A player tunes a ukulele string by turning this shaft, which drives an 18-tooth wheel of module 0.5 and must hold it when released. Positions are along the shaft from the middle of its two bearing lugs, positive toward the player's fingers. The lugs have 7 mm bores and span 7.2 to 8.4 mm on either side; they are one piece, so the shaft goes in endwise. The wheel, 4 mm wide and 9 mm in pitch diameter, has its axis 7.5 mm away. A 0.5 mm thrust washer goes outside the positive lug. Outside the other go a wave washer, 0.55 mm when fitted, and a 0.7 mm DIN 6799 size 5 clip. The string thrusts the shaft toward the clip with 33 N. A plastic button is moulded over the positive end, clear of wood that reaches 12.4 mm. Anticlockwise must tighten, at about 70 N mm. 8,000 a year.

Everything from the clip end to the collar must pass a 7 mm bore, so thread and journals share one diameter, 6.94 mm. With a pitch diameter of 6 mm, a single start leads at 4.8 degrees. The string can't turn it back while friction exceeds 0.08. The thread is left-handed, so anticlockwise tightens.

I turn it from free-cutting steel 11SMnPb30 and plate it gold. On both sides of the 8 mm thread the shaft drops to 4.6 mm, just under the thread's root, so the tool can run out.

An 8.5 mm collar takes the thrust through its washer. At the other end a 0.75 mm groove holds the clip. The stem tapers to 4.5 mm and ends at 17 mm, past the wood. Beyond it a knurl, 3.5 mm in diameter and 10 mm long, grips the button.

CAD program (build123d, mm):

```python
"""Worm shaft."""

import math
from build123d import *

MODULE = 0.5
PRESSURE = 20
WORM_D = 7
WORM_L = 8
RELIEF_D = 4.6
JOURNAL_X = 7
BASE_T = 1.2
LUG_X = 7.2
CLIP_D = 5
CLIP_T = 0.7
CLIP_GROOVE = 0.75
CLIP_END = 1.5
THRUST_WASHER = (7.1, 9, 0.5)  # bore, outside, thickness; under the collar, which takes the string's thrust
WAVE_WASHER = (7.2, 10.5, 0.55)
COLLAR_D, COLLAR_L, STEM_D, BUTTON_X = 8.5, 1.2, 4.5, 17
KNURL_D = 3.5
KNURL_L = 10
PLAY = 0.06
EDGE = 0.3  # broken edges


def tan(a):
    return math.tan(math.radians(a))


LEAD, WORM_PITCH_D = math.pi * MODULE, WORM_D - 2 * MODULE
SHOULDER_X = LUG_X + BASE_T + THRUST_WASHER[2]
CLIP_X = LUG_X + BASE_T + WAVE_WASHER[2] + CLIP_T  # the groove's outer wall


def worm_profile():
    """Radius and z of the worm shaft, from the clip's end to the button's."""
    r, relief, groove = (WORM_D - PLAY) / 2, RELIEF_D / 2, -CLIP_X
    end, journal, collar, tip = groove - CLIP_END, JOURNAL_X, SHOULDER_X + COLLAR_L, BUTTON_X + KNURL_L
    return [(r - EDGE, end), (r, end + EDGE), (r, groove), (CLIP_D / 2, groove), (CLIP_D / 2, groove + CLIP_GROOVE), (r, groove + CLIP_GROOVE),
            (r, -journal), (relief, -journal), (relief, -WORM_L / 2), (r, -WORM_L / 2), (r, WORM_L / 2), (relief, WORM_L / 2),
            (relief, journal), (r, journal), (r, SHOULDER_X), (COLLAR_D / 2, SHOULDER_X), (COLLAR_D / 2, collar),
            (STEM_D / 2 + 0.75, collar), (STEM_D / 2, collar + STEM_D), (STEM_D / 2, BUTTON_X), (KNURL_D / 2, BUTTON_X), (KNURL_D / 2, tip)]


root, crest = WORM_PITCH_D / 2 - 1.25 * MODULE, WORM_D / 2 + 0.1
flank = [(r, LEAD / 4 + (r - WORM_PITCH_D / 2) * tan(PRESSURE)) for r in (root, crest)]
with BuildPart() as groove:  # one turn of a single-start worm; left-handed, so that the button tightens anticlockwise
    with BuildSketch(Plane.XZ):
        Polygon(*[(r, -z) for r, z in flank], *flank[::-1], align=None)
    sweep(path=Edge.make_helix(LEAD, LEAD, root, lefthand=True), is_frenet=True)
profile = worm_profile()
with BuildPart() as worm:
    with BuildSketch(Plane.XZ):
        Polygon((0, profile[0][1]), *profile, (0, profile[-1][1]), align=None)
    revolve(axis=Axis.Z)
    turns = math.ceil(WORM_L / 2 / LEAD + 0.5)
    for k in range(-turns, turns):
        with Locations((0, 0, k * LEAD)):
            add(groove.part, mode=Mode.SUBTRACT)

result = worm.part
```
